Large wheel of the first belt stage in a robot's roll drive. Heights are from the lower edge of its belt track, z = 0.

- Belt 264-3GT-9, 9 wide, from a flanged 16-tooth motor pulley; the stage must reduce 4.5:1.
- It sits on a 10.02 mm shaft that ends at z = 6.5, with a 3 mm key standing 1.2 proud. The joint must have no play.
- Under it, the next stage's pinion ends at z = -2.5. That pinion has no upper flange, and its belt's back runs at radius 10.4. This belt's upper edge is at z = -3 and runs out under the wheel.
- A washer, 16 across and 3 thick, clamps the wheel down with a countersunk M4 screw, whose head is flush in it.
- Another motor's pulley turns overhead from z = 13.3.

Torque 2.8 N m, 900 rpm, frequent reversing. 300 a year.

The ratio asks for 4.5 × 16 = 72 teeth, 68 mm over the tips. Toothed 3GT bar in 6061-T6 comes with the profile finished, so the wheel is only sawn, turned, dished and broached. The motor pulley's flanges guide the belt, so this one has none.

The track is 10 mm high for the 9 mm belt. A 24 mm hub stands 2.5 mm out below and rests on the pinion. It serves as the pinion's missing flange, as it reaches past the belt's back, and it lifts the wheel 3 mm clear of that belt.

The 10 mm bore is a press fit on the shaft, so reversing finds no play; the key only backs it up. A recess 17 mm across and 3 mm deep takes the washer flush. Nothing then stands above z = 10, which leaves 3.3 mm under the pulley overhead.

The top is dished 5 mm deep between hub and rim, which cuts the mass that the motor must reverse.

The part in build123d (millimetres):

```python
"""Intermediate pulley. Its hub is the pinion's upper flange."""

import functools
import math
from types import SimpleNamespace as Sizes
from build123d import *

FIT = 0.03  # the keyway is this much wider than its key
BELT_PITCH = 3
BELT_CORD = 0.38
GROOVE_DEPTH, GROOVE_R, FLANK_R, FLANK_OFFSET, TIP_R = 1.14, 0.85, 1.52, 0.61, 0.25  # the 3GT tooth form
FIRST_BELT = Sizes(length=264, wide=9, driver=16, driven=72, hub=8)
SECOND_BELT = Sizes(length=297, wide=15, driver=20, driven=64)
SECOND_BELT_Z = 229
FIRST_BELT_Z = 247.5


def pitch_radius(teeth):
    return teeth * BELT_PITCH / math.tau


def tip_radius(teeth):
    return round(pitch_radius(teeth) - BELT_CORD, 2)


PINION_SEAT_D = 10
PINION_SEAT = 9
PINION_KEY = 3
PINION_KEYSEAT = 1.8
WHEEL_RECESS_D = 17
WHEEL_DISH = (24, 58, 5)
PINION_GAP = 0.5
UP, DOWN = (Align.CENTER, Align.CENTER, Align.MIN), (Align.CENTER, Align.CENTER, Align.MAX)
FLIP = Rot(180, 0, 0)


def top(z, points=((0, 0),)):
    """Places for holes that go down from the height z."""
    return [Pos(x, y, z) for x, y in points]


def under(z, points=((0, 0),)):
    """Places for holes that go up from the height z."""
    return [Pos(x, y, z) * FLIP for x, y in points]


def bore(places, d, depth, lead_in=0):
    with Locations(*places):
        Cylinder(d / 2, depth, align=DOWN, mode=Mode.SUBTRACT)
        if lead_in:
            Cone(d / 2, d / 2 + lead_in, lead_in, align=DOWN, mode=Mode.SUBTRACT)


def face_width(belt):
    return belt.wide + 1


@functools.cache
def toothed(teeth):
    """A 3GT pulley's outline: each groove is a root arc between two flank arcs, and the tips are rounded."""
    tip, turn = tip_radius(teeth), math.degrees(math.asin(FLANK_OFFSET / (FLANK_R - GROOVE_R)))
    root = Vector(tip - GROOVE_DEPTH + GROOVE_R, 0)
    flank = root + Vector(FLANK_R - GROOVE_R, 0).rotate(Axis.Z, -turn)
    with BuildSketch(mode=Mode.PRIVATE) as groove:
        with BuildLine():
            CenterArc(root, GROOVE_R, 180 - turn, 2 * turn)
            sides = [CenterArc((flank.X, j * flank.Y), FLANK_R, j * (180 - turn), j * (turn - 100)) for j in (-1, 1)]
            Line(sides[0] @ 1, sides[1] @ 1)
        make_face()
    with BuildSketch() as outline:
        Circle(tip)
        with Locations(*[Rot(Z=k * 360 / teeth) for k in range(teeth)]):
            add(groove.sketch, mode=Mode.SUBTRACT)
        fillet([v for v in outline.vertices() if math.hypot(v.X, v.Y) > tip - 0.001], TIP_R)
    return outline.sketch


WHEEL_FOOT = SECOND_BELT_Z + face_width(SECOND_BELT) - FIRST_BELT_Z
KEYWAY = PINION_SEAT_D / 2 + PINION_KEY - PINION_KEYSEAT + 0.2


def keyed_bore(foot, high):
    """Pressed on the pinion shaft, so the drive has no play and the key only backs the fit up."""
    bore(under(foot), PINION_SEAT_D, high - foot, 0.3)
    Box(KEYWAY, PINION_KEY + FIT, 4 * high, align=(Align.MIN, Align.CENTER, Align.CENTER), mode=Mode.SUBTRACT)


high, (hub, dish, deep) = face_width(FIRST_BELT), WHEEL_DISH
with BuildPart() as pulley:
    extrude(toothed(FIRST_BELT.driven), high)
    bore(top(high), dish, deep)
    with Locations((0, 0, WHEEL_FOOT)):
        Cylinder(hub / 2, high - WHEEL_FOOT, align=UP)
    keyed_bore(WHEEL_FOOT, high)
    bore(top(high), WHEEL_RECESS_D, high - WHEEL_FOOT - PINION_SEAT - PINION_GAP)

result = pulley.part
```
